- Two scissor arms of a lift table are joined at their middle. This part holds them at the right distance near their upper ends, where they are pinned to the next stage.
- Datum: the axis of that upper pin joint. The part's centre lies 75 mm from it along the line to the middle pivot, and 10 mm below that line.
- Arms: inner faces 380 mm apart, 80 mm high, with 4 mm walls. Their own centre line is about 8 mm below the pins' line at this place.
- Room: with the table closed, a beam passes about 52 mm below the part's centre and another tie about 55 mm from it.
- Load: no lifting force passes through it; it only keeps the spacing.
- Dry indoor use, 500 a year.

Only the spacing of the arms matters here, so a light member is enough. I use round S355 tube, 20 mm outside with a 2.5 mm wall, sawn square to 380 mm. The length sets the gap directly: the arms close against its ends and are welded there.

At 10 mm below the pins' line the tube meets each arm within 2 mm of its centre line. The weld then sits in the middle of the flat wall, well away from the rounded edges. The closed table leaves more than 40 mm of air round the tube, so room doesn't decide its size.

The arms' walls shut both ends. As the last weld closes, the hot air inside would blow out through the bead, so a 4 mm vent hole goes through one wall, 30 mm from an end.

CAD program (OpenSCAD, mm):

```openscad
// Lower tie. The origin is the middle of one sawn end, not the upper pin joint;
// z runs along the tube, parallel to that joint's axis.

$fn = 96;

VENT_D = 4;  // in tubes that are welded shut
VENT_AT = 30;
INNER_Y = 210;
ARM_W = 40;
TIE_D = 20;
TIE_WALL = 2.5;
INNER_CLEAR = 2 * INNER_Y - ARM_W;

eps = 0.01;

// A round tube that stands on z = 0.
module ring(outside, inside, length) {
    linear_extrude(length)
        difference() {
            circle(d = outside);
            circle(d = inside);
        }
}

difference() {
    ring(TIE_D, TIE_D - 2 * TIE_WALL, INNER_CLEAR);
    translate([0, 0, VENT_AT])
        rotate([90, 0, 0])
            cylinder(d = VENT_D, h = TIE_D / 2 + eps);
}
```
